Design the sliding half of a snowmobile's driven pulley. It lies inboard of the fixed half; z is measured outboard from the plane where they meet, angles from a common mark.

- Belt flank from radius 63 to 135 mm, falling 18 mm inboard; 2,700 N at radius 125 mm.
- The fixed half's hub reaches z −10 mm at radius 46 and −5.8 at 60.5; a ring outside radius 61.8 mm is the stop.
- A cam pulls it outboard by four legs: feet at z −11 mm, 108.94 mm across their outsides, M8 threads at radius 48 mm, at −28.1, 64.9, 151.9 and 244.9 degrees. Load 5,100 N and 150 N m.
- Two plastic catches stand on the same plane, held by 4.8 mm screws at radius 48 mm, 33 and 213 degrees.
- Guide bush, 43.09 x 16 mm, from z −31 mm, kept by a snap ring.
- Slides 28.5 mm; shaft bearing at z −63 mm.
- 8,000 rpm, 12,000 a year.

Nothing here has to be thick, so the sheave is pressure die cast in A380: a 4.5 mm web behind the flank, twelve swept 3 mm ribs, and a sunk plate for the cam's feet. The plate is 6.5 mm thick, enough for 18 mm countersinks, and an M8 x 25 screw still enters the leg by 18.5 mm.

The legs sit in a turned register, 109 mm across and 2.5 mm deep. Its 0.06 mm of play centres the cam, so the screw holes can be an easy 9 mm, but their countersinks must line up with the legs' threads. Register, bore and cone are turned in one holding to run true together.

Above the register the recess opens to 61.5 mm radius and clears the other hub by about 1 mm. Six 4.5 mm ribs tie the bush's hub to the outer wall. The hub ends at z −33.5, so it reaches −62 when open, 1 mm short of the bearing. Shallow drillings in the rim balance it.

The model, in FreeCAD:

```python
"""Movable sheave."""

import FreeCAD as App
import Part
from FreeCAD import Vector
from math import acos, atan2, cos, degrees, hypot, radians, sin, tan

STOCK = 0.6
DRAFT = 2.3
SHEAVE_R, LAND_R, HUB_R = 135, 123, 26
CONE_R = 63  # the belt face starts at a flat ring, where the sheaves meet
CONE_H, RIM_Z, WEB = 18, 23, 4.5  # a groove of 28 degrees, 36 wide at the rim
RIM_EDGE = [(SHEAVE_R - 0.4, CONE_H - 0.1), (SHEAVE_R, CONE_H + 0.4), (SHEAVE_R, RIM_Z - 0.8), (SHEAVE_R - 0.4, RIM_Z)]
RIB_Z, RIB_W, RIBS, RIB_AT = 22.5, 3, 12, 17
RIB_PATH = [(60, 0.6), (101, -5), (126, -11.2)]  # radius, degrees from RIB_AT
POCKET_CORNER = 4
POCKET_FILLET = 2.2
CAST_ROUND = 0.8
BALANCE_R, BALANCE_D, BALANCE_DEPTH = 129, 9, 3  # each sheave is balanced by itself, with drillings placed anew on each casting
LEG_Z = -11
LEG_R = 54.5
HOOK_LEG = (53.5, 76.3)
RAMP_LEG = (-38.2, -18)
BORE_D = 43
GROOVE_W = 1.6
GROOVE_D = 44.2
SHOULDER_D = 39.5
BOLT_R = 48
BOLTS_AT = [sum(leg) / 2 + half for half in (0, 180) for leg in (RAMP_LEG, HOOK_LEG)]
PLATE_Z, HUB_END, SHEAVE_BUSH_Z, PLATE_R, PLATE_WALL = -17.5, -33.5, -31, 63.5, 67
RECESS_R, REGISTER_R, REGISTER_Z, BACK_BALANCE_AT = 61.5, 57, -8.5, (200, 207)
PLATE_RIBS, PLATE_RIB_AT, PLATE_RIB_W, PLATE_RIB_Z = 6, 49, 4.5, -21
CLEAR_D, SINK_D, SMALL_CLEAR_D = 9, 18, 5.5
BACK_SCREW_AT = 33
BUSH_L = 16
EDGE = 0.5
SHEAVE_RING_Z = SHEAVE_BUSH_Z + BUSH_L + 0.2  # a ring keeps the bush

ORIGIN, UP = Vector(0, 0, 0), Vector(0, 0, 1)


def polar(r, angle, z=0):
    return Vector(r * cos(radians(angle)), r * sin(radians(angle)), z)


def profile(*corners):
    """A closed outline; a third number rounds that corner."""
    points = [Vector(c[0], 0, c[1]) for c in corners]
    edges, ends = [], []
    for i, c in enumerate(corners):
        p = points[i]
        start = end = p
        if c[2:]:
            u = (points[i - 1] - p).normalize()
            v = (points[(i + 1) % len(points)] - p).normalize()
            half = u.getAngle(v) / 2
            start, end = p + u * (c[2] / tan(half)), p + v * (c[2] / tan(half))
            middle = p + (u + v).normalize() * (c[2] / sin(half) - c[2])
            edges.append(Part.Arc(start, middle, end).toShape())
        ends.append((start, end))
    for this, following in zip(ends, ends[1:] + ends[:1]):
        edges.append(Part.makeLine(this[1], following[0]))
    return Part.Face(Part.Wire(Part.sortEdges(edges)[0]))


def turned(*corners):
    """The solid of an outline of (radius, z) corners."""
    return profile(*corners).revolve(ORIGIN, UP, 360)


def web_z(r):
    """Height of a sheave's back."""
    return WEB + CONE_H * (r - CONE_R) / (SHEAVE_R - CONE_R)


def pocket(wall_out):
    """The room between a rib and the next one."""
    rib = Part.Arc(*[polar(r, RIB_AT + a) for r, a in RIB_PATH]).toShape().Curve
    centre, bend = rib.Center, rib.Radius
    reach = hypot(centre.x, centre.y)
    centre_at = atan2(centre.y, centre.x)
    next_centre = polar(reach, degrees(centre_at) + 360 / RIBS)

    def corner(r, side):
        """Centre, at radius r, of the corner round along the first (1) or next (-1) rib."""
        radius = bend + side * (RIB_W / 2 + POCKET_CORNER)
        angle = centre_at + acos((r**2 + reach**2 - radius**2) / (2 * r * reach))
        return polar(r, degrees(angle) + (0 if side > 0 else 360 / RIBS))

    inner, outer = wall_out + POCKET_CORNER, LAND_R - 0.5 - POCKET_CORNER
    a, b = corner(inner, 1), corner(outer, 1)
    c, d = corner(outer, -1), corner(inner, -1)
    # corner centre, direction from there to the wall, centre of the wall that follows
    stations = [
        (a, centre - a, centre),
        (b, centre - b, b),
        (b, b - ORIGIN, ORIGIN),
        (c, c - ORIGIN, c),
        (c, c - next_centre, next_centre),
        (d, d - next_centre, d),
        (d, ORIGIN - d, ORIGIN),
        (a, ORIGIN - a, a),
    ]
    depth = RIB_Z - (WEB - 1)
    foot_corner = POCKET_CORNER - depth * tan(radians(DRAFT))
    tops, feet = [], []
    for middle, way, _ in stations:
        way = Vector(way).normalize()
        tops.append(middle + way * POCKET_CORNER)
        feet.append(middle + way * foot_corner - UP * depth)

    faces = []
    for i, (_, _, pivot) in enumerate(stations):
        start, end = tops[i] - pivot, tops[(i + 1) % len(tops)] - pivot
        line = Part.makeLine(tops[i], feet[i])
        faces.append(line.revolve(pivot, start.cross(end), degrees(start.getAngle(end))))
    caps = []
    for z in (0, -depth):
        rim = [e for f in faces for e in f.Edges if abs(e.CenterOfMass.z - z) < 1e-5]
        caps.append(Part.Face(Part.Wire(Part.sortEdges(rim)[0])))
    skin = Part.makeCompound(faces + caps)
    skin.sewShape()
    room = Part.Solid(skin.Shells[0]).translated(Vector(0, 0, RIB_Z))

    room = room.cut(turned((50, -1), (SHEAVE_R, -1), (SHEAVE_R, web_z(SHEAVE_R)), (50, web_z(50))))
    return room.makeFillet(POCKET_FILLET, [e for e in room.Edges if e.BoundBox.ZMax < RIB_Z - 0.1])


def cast_edge(stock):
    """The corner of a sheave's rim at which its die parts."""
    return SHEAVE_R + stock, CONE_H - 0.75 * stock


def dish(wall_in, wall_out, stock):
    """What both sheaves share as cast: cone, rim, ribs and hub wall."""
    part = turned((wall_in - 0.8, -stock), (CONE_R, -stock), cast_edge(stock), (SHEAVE_R + stock - 0.2, RIM_Z + stock),
                  (LAND_R + 0.6 + stock, RIM_Z + stock), (LAND_R + 0.5, RIB_Z), (wall_in, RIB_Z, CAST_ROUND))
    room = pocket(wall_out)
    part = part.cut([room.rotated(ORIGIN, UP, a) for a in range(0, 360, 360 // RIBS)])

    def pocket_top(e):
        middle = e.valueAt((e.FirstParameter + e.LastParameter) / 2)
        return abs(middle.z - RIB_Z) < 1e-3 and wall_in + 1 < hypot(middle.x, middle.y) < LAND_R

    return part.makeFillet(CAST_ROUND, [e for e in part.Edges if pocket_top(e)])


def ring_groove(z):
    """Corners of a snap ring's groove in a bush seat."""
    return (BORE_D / 2, z), (GROOVE_D / 2, z), (GROOVE_D / 2, z + GROOVE_W), (BORE_D / 2, z + GROOVE_W)


def dish_stock(*inner):
    """What the lathe takes off cone and rim, and on through those corners."""
    return turned(*inner, (CONE_R, 0), *RIM_EDGE, (LAND_R, RIM_Z), (LAND_R, RIM_Z + 2), (SHEAVE_R + 2, RIM_Z + 2), (SHEAVE_R + 2, inner[0][1]))


def plate_rib():
    """Ties the movable sheave's hub to its hub wall."""
    top, root, sunk = PLATE_RIB_W / 2, PLATE_RIB_W / 2 + 0.4, PLATE_Z + 0.1
    side = [(root + 2, sunk + 1), (root + 2, sunk), (root, sunk, 1.5), (top, PLATE_RIB_Z, 1)]
    section = profile(*side, *[(-y, *rest) for y, *rest in side[::-1]])
    section = section.rotated(ORIGIN, UP, 90).translated(Vector(HUB_R - 1, 0, 0))
    return section.extrude(Vector(PLATE_R - HUB_R + 2, 0, 0))


def movable_casting():
    """Ribbed like the fixed sheave, with a plate for the cam's legs."""
    top, bore, shoulder, step = LEG_Z + STOCK, BORE_D / 2 - STOCK, SHOULDER_D / 2, SHEAVE_BUSH_Z + STOCK
    ledge, recess = REGISTER_Z + STOCK, RECESS_R - STOCK
    part = dish(PLATE_R, PLATE_WALL, STOCK).mirror(ORIGIN, UP)
    plate = turned(
        (bore + 0.2, top), (LEG_R - STOCK - 0.2, top, 0.8), (LEG_R - STOCK, ledge), (REGISTER_R, ledge), (REGISTER_R + 0.4, top, 0.8),
        (recess - 0.3, top, 1), (recess + 0.2, STOCK), (CONE_R, STOCK), (PLATE_R + 1, -2), (PLATE_R + 1, PLATE_RIB_Z - 0.3), (PLATE_R - 0.3, PLATE_RIB_Z - 0.3),
        (PLATE_R - 0.6, PLATE_Z, 1.5), (HUB_R + 1, PLATE_Z, 3), (HUB_R + 0.3, HUB_END, 1), (shoulder - 0.3, HUB_END), (shoulder - 0.6, step), (bore - 0.5, step, 0.6))
    # the seam of the turned faces lies under a rib
    part = part.fuse(plate.rotated(ORIGIN, UP, PLATE_RIB_AT))
    rib = plate_rib()
    return part.fuse([rib.rotated(ORIGIN, UP, PLATE_RIB_AT + k * 360 / PLATE_RIBS) for k in range(PLATE_RIBS)])


part = movable_casting().cut(dish_stock((LEG_R, -2), (LEG_R, 0)).mirror(ORIGIN, UP))
part = part.cut([Part.makeCylinder(BALANCE_D / 2, BALANCE_DEPTH, polar(BALANCE_R, a, -RIM_Z)) for a in BACK_BALANCE_AT])
r = BORE_D / 2
part = part.cut(
    turned((0, HUB_END), (SHOULDER_D / 2, HUB_END), (SHOULDER_D / 2, SHEAVE_BUSH_Z), (r, SHEAVE_BUSH_Z), *ring_groove(SHEAVE_RING_Z),
           (r, LEG_Z - EDGE), (r + EDGE, LEG_Z), (LEG_R, LEG_Z), (LEG_R, REGISTER_Z), (RECESS_R, REGISTER_Z),
           (RECESS_R, -0.3), (RECESS_R + 0.3, 0), (0, 0)))
part = part.cut(turned((HUB_R, HUB_END), (HUB_R, -RIM_Z - 1), (HUB_R + 2, 1 - RIM_Z), (HUB_R + 2, HUB_END)))  # chucking spigot

for a in BOLTS_AT:
    at = polar(BOLT_R, a, PLATE_Z)
    part = part.cut(Part.makeCylinder(CLEAR_D / 2, -PLATE_Z, at))
    part = part.cut(Part.makeCone(SINK_D / 2, 0, SINK_D / 2, at))
for half in (0, 180):
    part = part.cut(Part.makeCylinder(SMALL_CLEAR_D / 2, -PLATE_Z, polar(BOLT_R, BACK_SCREW_AT + half, PLATE_Z)))

result = part
Part.show(result)
```
